The control electronics of a ball launcher ride in a box on the back of its sliding column. Datum: centre of the column's rear face, 141 mm below the turning head; heights up, depth rearward, mm.

- Column: flat rear face with a rail 12 wide and 8 proud down its middle. M3 threads 14.5 to each side, at heights 36 and 116.
- Circuit board 60 x 96, centred at height 74, holes on 52 x 88.
- Lid: 2.9 mm screws 31.5 to each side, at heights 19 and 128.
- Link socket, snap-in, in the underside: cut-out 10 wide and 18 deep, centred 17 to the right seen from behind, at depth 25.5.
- Two 6 mm cables enter at the left, heights 52 and 84, depth 25, through bushings (11.1 x 10). They arrive with plugs fitted.
- Keep the space below the datum free for fingers and the link's plug.
- A brake resistor on the board takes 47 W bursts; its thermal fuse opens at 115 °C.
- 2,000 a year.

A fault that keeps 47 W in the resistor could start a fire, so the box is moulded in a flame-retardant grade, ABS V0, with a 2.5 mm wall. The grade doesn't help against heat: it softens at about 90 °C, below the fuse's 115 °C, so the resistor must not touch the box. Within the board's edges it stays 7 mm from the side walls. The box is 80 mm wide, 38 mm deep and 137 mm high, which leaves 4 mm under the turning head and nothing below the datum.

A groove 13 mm wide and 8.4 mm deep straddles the rail, so the back sits flat on the column. Four screws through the floor hold it, driven from inside before the board goes in. The board stands on bosses at depth 14, clear of the groove's inner wall.

Because the cables come with their plugs on, each bushing hole is open to the box's mouth by a slit about 6 mm wide. The cable is laid in sideways and the lid closes over it.

The socket's opening and the cable holes lie across the direction of pull and are formed by slides.

The model, in CadQuery:

```python
"""Rear box, from the brief's datum: x to the right seen from behind, y up, z rearward."""

import math
import cadquery as cq

WALL, THIN = 2.5, 2
DRAFT, FINE = 1, 0.6  # degrees: on walls; on bosses, ribs and bores
CLEAR_3 = 3.4
PILOT = 2.1
BOSS_D = 6
BUSHING_HOLE, BUSHING_FLATS, BUSHING_HEAD, BUSHING_SINK = 11.1, 10, 14.1, 0.2  # strain relief bushing for a 6 mm cable
CABLE_SLIT = 6.2  # from a bushing's hole to the edge, so that a cable is laid in with its plugs on
UPPER_REAR = -41
UPPER_RAIL = -49
UPPER_RAIL_Y = 6
REAR_H = 137
REAR_Y = 40
REAR_DEPTH = 38
REAR_SCREW_Y, REAR_STEP = 14.5, (13, 0.3)
REAR_SCREWS = [(side * REAR_SCREW_Y, y) for side in (-1, 1) for y in (36, 116)]
LID_SCREWS = [(x, y) for x in (-31.5, 31.5) for y in (19, 128)]
SOCKET_AT, SOCKET_CUT, REAR_BUSHINGS = (17, 25.5), (10, 18), [(52, 25), (84, 25)]
CONTROL_AT = (0, 74, 14)
CONTROL_PITCH = (52, 88)


def grid(centre, pitch_x, pitch_y):
    return [(centre[0] + a * pitch_x / 2, centre[1] + b * pitch_y / 2) for a in (-1, 1) for b in (-1, 1)]


def lean(height, draft=DRAFT):
    """How far a drafted wall leans over that height."""
    return height * math.tan(math.radians(draft))


def rise(x0, x1, y0, y1, z0, z1, radius=0):
    """Extrudes an oblong from z0 to z1; it narrows toward z1 by the draft."""
    profile = cq.Sketch().rect(x1 - x0, y1 - y0)
    if radius:
        profile = profile.vertices().fillet(radius).reset()
    solid = cq.Workplane("XY").placeSketch(profile).extrude(abs(z1 - z0), taper=DRAFT)
    if z1 < z0:
        solid = solid.mirror("XY")
    return solid.translate(((x0 + x1) / 2, (y0 + y1) / 2, z0))


def posts(places, d, tip, root):
    """Drafted bosses or cored holes, d across at the tip and wider toward the root."""
    length = abs(root - tip)
    way = cq.Vector(0, 0, 1 if root > tip else -1)
    cone = cq.Solid.makeCone(d / 2, d / 2 + lean(length, FINE), length, cq.Vector(0, 0, tip), way)
    return cq.Workplane("XY").pushPoints(places).eachpoint(lambda place: cone.moved(place))


CONTROL_SCREWS = grid(CONTROL_AT, *CONTROL_PITCH)
RAIL_GROOVE = UPPER_REAR - UPPER_RAIL + 0.4

room = rise(WALL - REAR_Y, REAR_Y - WALL, WALL, REAR_H - WALL, REAR_DEPTH, WALL, 4 - WALL)
for y, z in REAR_BUSHINGS:
    half = CABLE_SLIT / 2 + lean(REAR_DEPTH - z)
    room = room.union(rise(-REAR_Y - 1, 2 * WALL - REAR_Y, y - half, y + half, REAR_DEPTH, z + BUSHING_FLATS / 2 - 0.2))
room = (
    room.cut(rise(-UPPER_RAIL_Y - 0.5 - THIN, UPPER_RAIL_Y + 0.5 + THIN, -2, REAR_H + 2, 0, RAIL_GROOVE + THIN))
    .cut(posts(LID_SCREWS, 8, REAR_DEPTH, 0))
    .cut(posts(CONTROL_SCREWS, BOSS_D, CONTROL_AT[2], 0))
)

box = (
    rise(-REAR_Y, REAR_Y, 0, REAR_H, REAR_DEPTH, 0, 4)
    .cut(room)
    .cut(posts(LID_SCREWS, PILOT, REAR_DEPTH - 11, REAR_DEPTH))
    .cut(posts(CONTROL_SCREWS, PILOT, WALL + 1, CONTROL_AT[2]))
    .cut(rise(-UPPER_RAIL_Y - 0.5, UPPER_RAIL_Y + 0.5, -2, REAR_H + 2, 0, RAIL_GROOVE))  # it straddles the column's rail
    .cut(posts(LID_SCREWS, 4.2, REAR_DEPTH - 13, 0))
    .cut(cq.Workplane("XY").pushPoints(REAR_SCREWS).circle(CLEAR_3 / 2).extrude(WALL))
)

# A hole with two flats and a spot face at each bushing's seat, with z outward
for y, z in REAR_BUSHINGS:
    seat = cq.Plane(
        origin=(lean(REAR_DEPTH - z) - REAR_Y + BUSHING_SINK, y, z), xDir=(0, 1, 0), normal=(-1, 0, 0)
    )
    flats = cq.Workplane(seat).rect(BUSHING_HOLE + 1, BUSHING_FLATS).extrude(-WALL - 0.2)
    hole = cq.Workplane(seat).circle(BUSHING_HOLE / 2).extrude(-WALL - 0.2).intersect(flats)
    spot_face = cq.Workplane(seat).circle((BUSHING_HEAD + 0.4) / 2).extrude(1)
    box = box.cut(hole).cut(spot_face)

box = box.cut(
    rise(REAR_Y - lean(REAR_DEPTH) - REAR_STEP[1], REAR_Y + 2, -2, REAR_H + 2, 0, REAR_DEPTH - REAR_STEP[0])
)  # step along the side
box = box.cut(
    cq.Workplane("XY", origin=(SOCKET_AT[0], 0, SOCKET_AT[1])).box(SOCKET_CUT[0], 4 * WALL, SOCKET_CUT[1])
)

result = box
```
